A fixed 6 mm steel shaft carries a pool cleaner's rocker and gears. One of these pieces sits on each end, holds the shaft in the body and stops the parts from sliding off. Take the shaft's axis as datum, in mm.

- Each drops from above into a pocket 12.2 wide, with its seat 6 below the axis. Ribs come down to 6 above the axis afterwards.
- Along the shaft the pocket has 10.1 of room.
- The face that stops the rotating parts must stand 3.6 to 3.8 ahead of the pocket, through an opening 10.4 wide.
- The shaft may not turn or creep out while the stack is handled. A spring pushes the parts apart with 3 N.
- Up to 26 N upward from the shaft.
- Plastic hubs rub on the face, wet and without grease.
- 60,000 a year; the same piece at both ends.

Hubs rub on this piece, so it is acetal, injection moulded. It has two portions. A 12 mm square, 9.8 mm long, fills the pocket between seat and ribs and can't turn. A round boss, 10 mm across and 4 mm long, passes the opening and ends in the thrust face.

The bore is 11.3 mm deep and stops at a 2.5 mm floor, so the block is simply pushed on until the shaft touches bottom. That sets the distance between the two thrust faces without measuring. Only the last 3.5 mm grips, at 5.92 mm on a 6 mm shaft. The rest is 6.1 mm or more and guides the shaft in before any force is needed. A grip over the full depth would take three times the push.

A 1.5 mm hole through the middle of the floor vents the bore. Without it, over the last 3 mm the shaft would squeeze some 85 mm³ of trapped air into the 2 mm³ round its 0.5 mm end chamfer; that is over 40 bar, and would push the block back with some 120 N, while the fresh grip holds only 100 to 200 N and acetal relaxes. With the hole, the grip has no air to hold back, only the spring's 3 N.

The 26 N goes through the square into the ribs above it. The mould parts between boss and square, and one core pin forms the stepped bore and, with a thin tip that meets the other half of the mould, the vent.

The model, in CadQuery:

```python
"""End block. It is pushed on the shaft's end as far as it goes, and grips it in the last of its bore; its boss is the stack's thrust face.

It is built about z, which lies along the shaft and not upward: the thrust face is at z = 0, and the square lies beyond the boss."""

import math
import cadquery as cq

LEAST_DRAFT = 0.55
SHAFT_D = 6
BLOCK_SIDE = 12
BLOCK_BOSS = 4
BLOCK_LENGTH = 9.8
BLOCK_FLOOR = 2.5
BLOCK_GRIP_D = 5.92
BLOCK_GRIP = 3.5
BLOCK_VENT_D = 1.5  # lets out the air that the shaft would trap in its grip
GEAR_HUB_D = 10
LEAD_IN = 0.4
BLOCK_END, BLOCK_BORE = BLOCK_BOSS + BLOCK_LENGTH, BLOCK_BOSS + BLOCK_LENGTH - BLOCK_FLOOR


def tan(degrees):
    return math.tan(math.radians(degrees))


def turned(points):
    """A solid of revolution about z, from its (radius, z) profile."""
    return cq.Workplane("XZ").polyline(points).close().revolve(360, (0, 0), (0, 1))


square = (
    cq.Workplane("XY", origin=(0, 0, BLOCK_BOSS))
    .sketch()
    .rect(BLOCK_SIDE, BLOCK_SIDE)
    .vertices()
    .fillet(2)
    .finalize()
    .extrude(BLOCK_LENGTH, taper=LEAST_DRAFT)
)

boss = turned([
    (0, 0),
    (GEAR_HUB_D / 2 - BLOCK_BOSS * tan(LEAST_DRAFT), 0),
    (GEAR_HUB_D / 2, BLOCK_BOSS),
    (0, BLOCK_BOSS),
])

grip_z = BLOCK_BORE - BLOCK_GRIP
running_end = grip_z - 0.5
running_r = (SHAFT_D + 0.1) / 2
mouth_r = running_r + running_end * tan(LEAST_DRAFT)
lead_in_z = LEAD_IN / (1 - tan(LEAST_DRAFT))
vent_top = BLOCK_END + 0.5

bore = turned([
    (0, 0),
    (mouth_r + LEAD_IN, 0),
    (mouth_r + LEAD_IN - lead_in_z, lead_in_z),
    (running_r, running_end),
    (BLOCK_GRIP_D / 2, running_end + (running_r - BLOCK_GRIP_D / 2) / tan(10)),
    (BLOCK_GRIP_D / 2, BLOCK_BORE),
    (BLOCK_VENT_D / 2 - 0.5 * tan(LEAST_DRAFT), BLOCK_BORE),
    (BLOCK_VENT_D / 2 - (vent_top - BLOCK_BORE + 0.5) * tan(LEAST_DRAFT), vent_top),
    (0, vent_top),
])

result = square.union(boss).cut(bore)
```
